Between a balance's pan and the steel stem that leads to its weighing cell sits this support. Heights are above the chamber floor, and diameters are about the stem.

- Stem: ends in a cone, 4.96 mm across at 6 mm and 3.4 mm at 13 mm. The support sits on it without play and lifts off by hand.
- Pan: thin steel, 78.8 mm inside its skirt, with a radius of 1.8 mm inside the corner. Its underside lies at 15.4 mm and needs support nearly to the edge.
- Load: 5 N in use. In a 20 N press the stem yields at up to 10.3 N. After 2.5 mm of travel the support itself must land on the floor and pass on the rest.
- Collar: 16 mm across and 4 mm high, round the stem. Never touch it, but keep splashes out of it.
- The floor has a 17 mm hole round the collar.
- Static charge must drain from pan to stem.
- 3,000 a year.

Three things meet here: a flat seat for the pan, a cone for the stem and a stop for hard presses. One moulding can do all three. Static-dissipative polycarbonate lets charge pass from pan to stem and is stiff enough for the plate.

- **Plate:** 78.2 mm across, 0.3 mm clear inside the pan's skirt, and 2.2 mm thick. Six radial ribs, 1.4 mm wide, stiffen it from below. The 1.8 mm chamfer on its upper edge clears the pan's corner, so the pan lies flat wherever it sits. A chamfer of 1.1 mm is too small: the pan would ride on it, 0.04 mm high when centred and up to 0.13 mm at one side when pushed over.
- **Hub:** its bore matches the stem's cone. It runs on 0.6 mm past the stem's tip, so the flanks bear and not the end.
- **Stop ring:** 20.4 mm inside and about 23.6 mm outside at its lower edge, which stands 2.5 mm above the floor. It lands on steel outside the 17 mm hole with 20 - 10.3 = 9.7 N. It also hangs 1.5 mm below the collar's top, with over 2 mm of air round it, and so shields the opening from splashes.

The moulding gate lies on a flat cut 1.2 mm into the rim, so its stub cannot rub on the pan.

The model, in CadQuery:

```python
"""Pan support. Z is the stem's axis, and the top of the chamber floor is at z = 90 (DECK_Z)."""

from math import radians, tan
import cadquery as cq

DRAFT = 1
DECK_Z = 90
PAN_D = 80
PAN_Z = 106
PAN_T = 0.6
SUPPORT_D, GATE_FLAT = PAN_D - 2 * PAN_T - 0.6, 1.2  # the gate lies on a flat of the pan support's rim, clear of the pan
STEM_D = 5
STEM_PLAY = 0.04
CONE, OVERLOAD = ((96, STEM_D - STEM_PLAY), (103, 3.4)), 2.5  # (z, diameter) at the cone's ends


def block(x0, x1, y0, y1, z0, z1, angle=DRAFT):
    """A box that narrows from z0 to z1; a negative angle widens it."""
    d = 2 * abs(z1 - z0) * tan(radians(angle))
    length, width = abs(x1 - x0), abs(y1 - y0)
    return (
        cq.Workplane("XY", origin=((x0 + x1) / 2, (y0 + y1) / 2, z0))
        .rect(length, width)
        .workplane(offset=z1 - z0)
        .rect(length - d, width - d)
        .loft(ruled=True)
    )


def peg(at, d, z0, z1, angle=DRAFT):
    """A round boss or core pin that narrows from z0 to z1; a negative angle widens it."""
    h = abs(z1 - z0)
    cone = cq.Solid.makeCone(d / 2, d / 2 - h * tan(radians(angle)), h, cq.Vector(*at, z0), cq.Vector(0, 0, z1 - z0))
    return cq.Workplane(obj=cone)


def turned(*points):
    """A piece of revolution about Z from the (radius, z) corners of its section."""
    return cq.Workplane("XZ").polyline(points).close().revolve(360, (0, 0, 0), (0, 1, 0))


top, (z0, d0), (z1, d1) = PAN_Z - PAN_T, *CONE
support = peg((0, 0), SUPPORT_D, top - 2.2, top).faces(">Z").edges().chamfer(1.8)  # clears the radius inside the pan's corner

ring = peg((0, 0), 24, top - 1, DECK_Z + OVERLOAD).cut(peg((0, 0), 20.4, DECK_Z + OVERLOAD, top - 1))
support = support.union(ring).union(peg((0, 0), 8.6, top - 1, z0 + 1))

rib = block(11, PAN_D / 2 - 4, -0.7, 0.7, top - 1, top - 5.5)
for i in range(6):
    support = support.union(rib.rotate((0, 0, 0), (0, 0, 1), 60 * i))

# the roots of the ring, boss and ribs under the disc, without the disc's own rim
support = (
    support.edges()
    .filter(lambda e: abs(e.Center().z - (top - 2.2)) < 0.1 and e.BoundingBox().xlen < SUPPORT_D - 5)
    .fillet(1)
)

support = support.cut(block(SUPPORT_D / 2 - GATE_FLAT, PAN_D, -20, 20, top - 2.2, top, -DRAFT))
support = support.cut(turned((0, z0), (d0 / 2, z0), (d1 / 2, z1), (d1 / 2 - 0.05, z1 + 0.6), (0, z1 + 0.6)))

result = support
```
